A toothed belt on upright pulleys would drift off by its edge. A separate ring at each end of both pulleys, four per machine, has to guide it. Heights count from the end face of the teeth.

- Pulley: 12.01 mm journal; teeth 14.0 mm across the roots and 16.4 mm across the tips
- Belt: 15 mm wide on 16 mm of teeth, its back 9.2 mm from the axis
- Bearing: starts 2.3 mm from the teeth; its inner ring is 15.8 mm across, and the outer ring must not be touched
- The ring is held only between teeth and bearing
- Pulley and rings pass through a 24 mm bore at assembly
- The belt edge must run on without catching
- 4,800 a year

The ring does two jobs: a rim for the belt and a spacer for the bearing. Its total thickness is therefore the full 2.3 mm.

The rim is 21 mm across. That stands 1.3 mm beyond the belt's back and still passes the 24 mm bore. Outside the teeth its face slopes away by 0.4 mm, so a wandering belt edge meets a ramp and not a corner.

On the other side a 15 mm boss, 1.1 mm high, reaches the bearing. Being smaller than the inner ring's 15.8 mm, it turns with that ring and clears the outer one.

The 12.04 mm bore slips over the journal, with a 0.5 mm chamfer on the belt side.

The shape is round and small, so it is turned from 6061-T6 bar with the belt side outward, and the parting tool forms the boss. The part is the same at all four places. Anodising hardens the face the belt rubs on.

The model, in CadQuery:

```python
"""Drive flange. Guides the belt's edge on both pulleys; its boss bears on the bearing's inner ring."""

import math
import cadquery as cq

LEAD = 0.5                                             # chamfer of the bore on the belt side
PITCH = 3
TEETH = 18
TURN = PITCH * TEETH
PITCH_R = TURN / (2 * math.pi)
CORD_DEPTH = 0.38                                      # from the pitch line to the land between the teeth
PULLEY_R = PITCH_R - CORD_DEPTH
RIM_D = 21
RIM_T = 1.2
RIM_EDGE = 0.8
BOSS_D = 15
BOSS_T = 1.1
RIM_BORE = 12.04

RIM = [(PULLEY_R, 0), (RIM_D / 2, RIM_T - RIM_EDGE), (RIM_D / 2, RIM_T)]     # its face slopes away from the belt

flange = (
    cq.Workplane("XZ")
    .polyline([(RIM_BORE / 2, LEAD), (RIM_BORE / 2 + LEAD, 0), *RIM,
               (BOSS_D / 2, RIM_T), (BOSS_D / 2, RIM_T + BOSS_T), (RIM_BORE / 2, RIM_T + BOSS_T)])
    .close()
    .revolve(360, (0, 0), (0, 1))
)

result = flange
```
